This panel closes a tracked robot's left flank and carries that side's track and drive. Coordinates are (rearward, up from ground), in mm.

- Welded inside: a folded strip along (-464,335), (-464,180), (-396,92), (450,92), (505,150), (505,447); a deck, underside 465, from -44 to 150.
- Covers above: (-483,348) to (-44,430), and (151,468) to (513,448).
- Front plate, removable: laps this panel's front edge from (-401,98) by (-464,180) up to (-464,301).
- Track frame: M12 at (-208,149), (26,141), (165,238), backed by welded pads.
- Fixed axle: 19.9 spigot at (398,110.5), also padded.
- Gear motor: 20 shaft at (260,172), four M8 on a 100 circle, adjustable 7 forward and 1 back.
- Cover screws, M5: (-356,359), (-209,387), (-61,415), (-25,456), (125,456), (180,454), (435,440).
- Fender stays, M6 pairs 24 apart: centres (-350,310), (-6,347), (312,269), sloping +6, +6, -22 degrees.
- Cable socket: M16 at (250,400).

The track loads it with 1.9 kN, 92 outboard. Thirty a year.

Everything on this flank meets one plane, so I make it one flat plate, laser-cut from 3.42 mm S235. The laser puts all the interfaces in one setting, and the steel welds directly to floor, walls and deck. The pads take the local moments of studs and axle, so the whole sheet needn't be thick.

The lower corners have a 6.9 mm radius, which follows the outside of the folded strip. The top edge stays about 2 mm below the covers, so they rest on their screws and not on a raw edge. Ahead of the nose wall the plate runs on to -479 and closes the gap under the front cover from the side.

The motor's shaft and screw holes are slots with 8 mm between end centres, which gives the 7 forward and 1 back. The axle hole is 20.2 mm, a close fit that locates the spigot. The seven cover holes are 7.1 mm, for M5 weld nuts, because a thread in 3.42 mm sheet would be short for covers that come off often.

The part in CadQuery (millimetres):

```python
"""Left hull side, lying on its inner face: x runs rearward, y up from the ground, z out of the robot."""

import math
import cadquery as cq

COVER_T = 1.9
HULL_T = 3.42
FRAME_T = 4.76
BEND_R = {COVER_T: 2, HULL_T: 3.5}
CLEAR = {3: 3.4, 4: 4.5, 5: 5.5, 6: 6.6, 8: 9, 10: 11, 12: 13.5, 16: 18}
WELD_NUT_HOLE = {5: 7.1, 6: 8.1}  # DIN 929
GLAND_HOLE = 16.3
NOSE_Y, TAIL_Y, FLOOR_Z, KNEE_Z = -464, 505, 92, 180
TUB = [(NOSE_Y, 335), (NOSE_Y, KNEE_Z), (-396, FLOOR_Z), (450, FLOOR_Z), (TAIL_Y, 150), (TAIL_Y, 447)]  # floor and rear wall
FRONT_TOP = 301
DECK_Z = 470
DECK_FRONT = -48.5
DECK_BACK = 150
DECK_UNDER = DECK_Z - FRAME_T
DECK_SCREW_YS = (-25, 125)
BONNET = [(-483, 300), (-483, 348), (-44, 430.5)]
LID = [(DECK_BACK + 1, DECK_Z - COVER_T - 0.5), (TAIL_Y + 8, 448.5)]
COVER_GAP = 2.2
BONNET_SCREWS, LID_SCREWS, SKIRT_SCREW = (125, 275, 425), (30, 285), 14  # along each cover; the last is the drop from its top face
FENDER = [(-514, 299), (-477, 339), (100, 400), (515, 232)]
FENDER_STAYS = [(1, 122), (1, 468), (2, 245)]  # slope, and distance along it
STAY_SCREWS = 24
STAY_SCREW_DROP = 42
TRACK_BAND = 10
TREAD = 10
TRACK_PITCH = 60
RUN_Z = TRACK_BAND + TREAD
POCKETS = 10
DRUM_R = round(POCKETS * TRACK_PITCH / math.tau - TRACK_BAND / 2, 1)
SPROCKET = (398, RUN_Z + DRUM_R)
PIVOT = (26, 141)
STUDS = [(-208, 149), PIVOT, (165, 238)]
AXLE_PILOT = 20
CHAIN_SPAN = 151.06
CHAIN_ANGLE = 156
CHAIN_SET = (-7, 1)  # the gear motor slides forward by 7, which takes up 2.3% of wear
GEARBOX_SCREW_R = 50
DRIVE_SHAFT = 20
SIDE_SOCKET = (250, 400)


def polar(radius, angle, centre=(0, 0)):
    return centre[0] + radius * math.cos(math.radians(angle)), centre[1] + radius * math.sin(math.radians(angle))


PINION = polar(CHAIN_SPAN, CHAIN_ANGLE, SPROCKET)
GEARBOX_SCREWS = [polar(GEARBOX_SCREW_R, 45 + 90 * k, PINION) for k in range(4)]


def flats(points, t):
    """Plane of each flat of a sheet whose first face runs through points in side view: x along the flat, y out of it."""
    ways = [cq.Vector(*q) - cq.Vector(*p) for p, q in zip(points, points[1:])]
    bends = [0, *(math.atan2(a.cross(b).z, a.dot(b)) for a, b in zip(ways, ways[1:]))]
    backs = [(BEND_R[t] + t * (a > 0)) * math.tan(abs(a) / 2) for a in bends]
    return [cq.Plane(cq.Vector(*p) + way.normalized() * back, way, (0, 0, 1))
            for p, way, back in zip(points, ways, backs)]


BONNET_FLATS, LID_FLATS, FENDER_FLATS = flats(BONNET, COVER_T), flats(LID, COVER_T), flats(FENDER, COVER_T)


def skirt_screws(runs, alongs):
    return [runs[-1].toWorldCoords((along, COVER_T - SKIRT_SCREW)) for along in alongs]


COVER_SCREWS = [
    *skirt_screws(BONNET_FLATS, BONNET_SCREWS),
    *skirt_screws(LID_FLATS, LID_SCREWS),
    *[(y, DECK_Z - SKIRT_SCREW) for y in DECK_SCREW_YS],
]
STAY_HOLES = [
    FENDER_FLATS[slope].toWorldCoords((along + s * STAY_SCREWS / 2, -STAY_SCREW_DROP))
    for slope, along in FENDER_STAYS
    for s in (-1, 1)
]


def height(points, y):
    (y0, z0), (y1, z1) = points[-2:]
    return z0 + (z1 - z0) * (y - y0) / (y1 - y0)


def make_left_hull_side():
    prow, step = BONNET[0][0] + 4, DECK_FRONT + FRAME_T
    corner_r = HULL_T + BEND_R[HULL_T]
    # (u, v), or (u, v, radius) where the corner is rounded
    corners = [
        (NOSE_Y, FRONT_TOP + 2),
        *[(*p, corner_r) for p in TUB[1:5]],
        (TAIL_Y, height(LID, TAIL_Y) - COVER_GAP, 3),
        (DECK_BACK, height(LID, DECK_BACK) - COVER_GAP - 1),
        (DECK_BACK - 6, DECK_UNDER),
        (step, DECK_UNDER, 6),
        (step, height(BONNET, step) - COVER_GAP),
        (prow, height(BONNET, prow) - COVER_GAP, 4),
        (prow, FRONT_TOP + 2, 3),
    ]
    plate = cq.Workplane("XY").polyline([c[:2] for c in corners]).close().extrude(HULL_T)
    for corner in corners:
        if len(corner) == 3:
            u, v, r = corner
            plate = plate.edges(cq.selectors.NearestToPointSelector((u, v, HULL_T / 2))).fillet(r)

    slide = CHAIN_SET[1] - CHAIN_SET[0]
    middle = sum(CHAIN_SET) / 2
    return (
        plate.faces(">Z").workplane(origin=(0, 0, HULL_T))
        .pushPoints(STUDS).hole(CLEAR[12])
        .pushPoints([SPROCKET]).hole(AXLE_PILOT + 0.2)
        .pushPoints([(PINION[0] + middle, PINION[1])])
        .slot2D(slide + DRIVE_SHAFT + 4, DRIVE_SHAFT + 4).cutThruAll()
        .pushPoints([(y + middle, z) for y, z in GEARBOX_SCREWS])
        .slot2D(slide + CLEAR[8], CLEAR[8]).cutThruAll()
        .pushPoints(COVER_SCREWS).hole(WELD_NUT_HOLE[5])
        .pushPoints(STAY_HOLES).hole(CLEAR[6])
        .pushPoints([SIDE_SOCKET]).hole(GLAND_HOLE)
    )


result = make_left_hull_side()
```
